- Floor under the insulation at the left end of a 300 °C table. It carries fibre boards, an edge band and, below, a 2 kg terminal box.
- Datum: the end zone's middle, on the bed; x to the right, y to the rear. The table ends at x -440 and y ±600; the next zone begins at x 390.
- Bed: M6 screws at (±128, ±450); 34 mm jack collars come up at (±128, ±400).
- Hanging from the plate: 14 mm sleeves at (-128, -200) and (128, 200), moving 6 either way in x; 10 mm sensors at (±30, 80) and a 10 mm earth post at (35, 298), moving 11 left.
- Terminal box: 4.2 tapping screws at (-8, 290), (55, 460), (±55, 373); grommet for a 32 hole at (0, 458).
- Band: its foot, 25 high, lies on the outer edges; M5 screws 12 up, at (-390, ±600), (-440, 0) and (-440, ±550).
- Must be earthed through its screws. The band keeps indium off it, except perhaps at the open corner mitres.
- 20 a year.

The jacks carry the plate straight into the bed, so this pan holds only boards, band and terminal box. Sheet steel of 2 mm is enough, and gives the tapping screws and clinch nuts a hold. At 20 a year it is laser-cut and folded, with no tooling.

Galvanised sheet needs no paint, so its screws earth the pan and the box under it. Zinc is acceptable behind the band, which keeps indium away. At its open corner mitres that has to be tested.

Three edges are folded up 25, the full height of the band's foot, and take five M5 clinch nuts. The fourth edge stays flat and stops 0.5 short of the zone's limit, so that two pans don't collide. The corners are relieved for the folds.

Everything that hangs from the plate passes through slots of 46 x 20 along the table. A 10 mm sensor has 18 each way for its 11 of travel, and a 14 mm sleeve has 16 for its 6. The jack collars don't move, and round holes of 46 clear them by 6.

CAD program (build123d, mm):

```python
"""Left pan."""

import math
from build123d import *

LENGTH, WIDTH = 4000, 1200
BEARER_X = 128
ZONES, ZONE_PITCH = 5, 780
ZONE_X = [(i - (ZONES - 1) / 2) * ZONE_PITCH for i in range(ZONES)]
JACK_Y = 400
HOLD_Y = 200
GROWTH_SLOT = (46, 20)
SENSORS = [(-30, 80), (30, 80)]
PAN_T, PAN_H, PAN_SCREW_Y = 2, 25, 450
PAN_HOLE, PAN_DOWEL_HOLE, PAN_JACK_HOLE = 8, 58, 46
ROOF_SCREWS = [(-8, 290), (55, 460)]
BLOCK_Y = 373
BLOCK_SCREW_PITCH = 110
GROMMET_Y = 458
GROMMET_HOLE = 32
EARTH_POST_AT = (35, 298)
BAND_SCREW_X, BAND_SCREW_Y, BAND_SCREW_H = (50, 1000, 1950), (-550, 0, 550), 12  # along the sides, from the table's middle; along the ends; height over the bed
SEAM = 1
BACK_PILOT = 3.2
CLINCH = {4: (5.4, 7.9, 2), 5: (6.4, 8.7, 2), 6: (8.7, 11, 4)}
CUT = Mode.SUBTRACT
SIDES = (-1, 1)


def disc(d, z0, z1, at=((0, 0),), plane=Plane.XY, mode=Mode.ADD):
    """Round bosses between two levels of a plane."""
    with BuildSketch(plane.offset(z0)) as outline:
        with Locations(*at):
            Circle(d / 2)
    extrude(outline.sketch, z1 - z0, mode=mode)


def holes(d, z0, z1, at=((0, 0),), plane=Plane.XY):
    disc(d, z0, z1, at, plane, CUT)


def slots(length, width, z0, z1, at, plane=Plane.XY, turn=0):
    with BuildSketch(plane.offset(z0)) as outline:
        with Locations(*at):
            SlotOverall(length, width, rotation=turn)
    extrude(outline.sketch, z1 - z0, mode=CUT)


def grid(dx, dy, nx, ny, x=0, y=0):
    return [(x + (i - (nx - 1) / 2) * dx, y + (j - (ny - 1) / 2) * dy) for i in range(nx) for j in range(ny)]


def legs_of(path, t, r):
    """The flat legs of a folded section as (start, end, normal, degrees of the bend that follows).
    path is one face of the sheet in (y, z); the metal lies to its left; r is the inside radius."""
    points = [Vector(0, *p) for p in path]
    ways = [(b - a).normalized() for a, b in zip(points, points[1:])]
    turns = [0, *(math.atan2(u.cross(v).X, u.dot(v)) for u, v in zip(ways, ways[1:])), 0]
    setback = [(r + t if a > 0 else r) * math.tan(abs(a) / 2) for a in turns]
    return [(points[i] + way * setback[i], points[i + 1] - way * setback[i + 1], Vector(0, -way.Z, way.Y), math.degrees(turns[i + 1]))
            for i, way in enumerate(ways)]


def leg_ends(span, mitres, point, normal, t):
    """Where a leg begins and ends along X at a point of its section; a mitred end runs out at 45 degrees with y."""
    out = min(point.Y, point.Y + normal.Y * t)
    return span[0] - mitres[0] * out, span[1] + mitres[1] * out


def folded(path, t, spans, mitres=(0, 0), r=None):
    """Sheet folded about lines along X. spans: (from, to) for all legs, or one for each."""
    r = r or t
    legs = legs_of(path, t, r)
    spans = spans if isinstance(spans, list) else [spans] * len(legs)
    along = lambda p, x: p + Vector(x, 0, 0)
    with BuildPart() as sheet:
        for i, (a, b, normal, turn) in enumerate(legs):
            (a0, a1), (b0, b1) = (leg_ends(spans[i], mitres, p, normal, t) for p in (a, b))
            if (b - a).length > 0.01:
                extrude(Face(Wire.make_polygon([along(a, a0), along(a, a1), along(b, b1), along(b, b0)])), t, dir=normal)
            if turn:
                c0, c1 = leg_ends(spans[i + 1], mitres, legs[i + 1][0], legs[i + 1][2], t)
                x0, x1, back = max(b0, c0), min(b1, c1), b + normal * t
                edge = Face(Wire.make_polygon([along(b, x0), along(b, x1), along(back, x1), along(back, x0)]))
                revolve(edge, Axis(b + normal * (r + t if turn > 0 else -r), (math.copysign(1, turn), 0, 0)), abs(turn))
    return sheet.part


def channel(width, depth):
    return [(-width / 2, depth), (-width / 2, 0), (width / 2, 0), (width / 2, depth)]


JACKS, EARTH_POSTS = grid(2 * BEARER_X, 2 * JACK_Y, 2, 2), [EARTH_POST_AT]
HOLD_SLOTS = [(s * BEARER_X, s * HOLD_Y) for s in SIDES]
BLOCK_SCREWS = grid(BLOCK_SCREW_PITCH, 0, 2, 1, y=BLOCK_Y)
side = -1

end = LENGTH / 2 - ZONE_X[-1]
span = tuple(s * (end - 2 * PAN_T if s == side else (ZONE_PITCH - SEAM) / 2) for s in SIDES)
band_x = [side * (BAND_SCREW_X[-1] - ZONE_X[-1])] if side else [s * (x - zone) for s in SIDES for x, zone in zip(BAND_SCREW_X, ZONE_X[2:-1])]
with BuildPart() as p:
    add(folded(channel(WIDTH, PAN_H), PAN_T, span))
    if side:
        add(folded([(0, 0), (end, 0), (end, PAN_H)], PAN_T, (2 * PAN_T - WIDTH / 2, WIDTH / 2 - 2 * PAN_T)), rotation=(0, 0, -90 * side))
        holes(CLINCH[5][0], 0, side * end, [(y, BAND_SCREW_H) for y in BAND_SCREW_Y], Plane.YZ)
    else:
        holes(PAN_DOWEL_HOLE, 0, PAN_T)
    holes(PAN_JACK_HOLE, 0, PAN_T, JACKS)
    holes(PAN_HOLE, 0, PAN_T, grid(2 * BEARER_X, 2 * PAN_SCREW_Y, 2, 2))
    slots(*GROWTH_SLOT, 0, PAN_T, HOLD_SLOTS + SENSORS + EARTH_POSTS)
    holes(GROMMET_HOLE, 0, PAN_T, [(0, GROMMET_Y)])
    holes(BACK_PILOT, 0, PAN_T, ROOF_SCREWS + BLOCK_SCREWS)
    holes(CLINCH[5][0], -WIDTH / 2, WIDTH / 2, [(x, BAND_SCREW_H) for x in band_x], Plane.XZ)

result = p.part
```
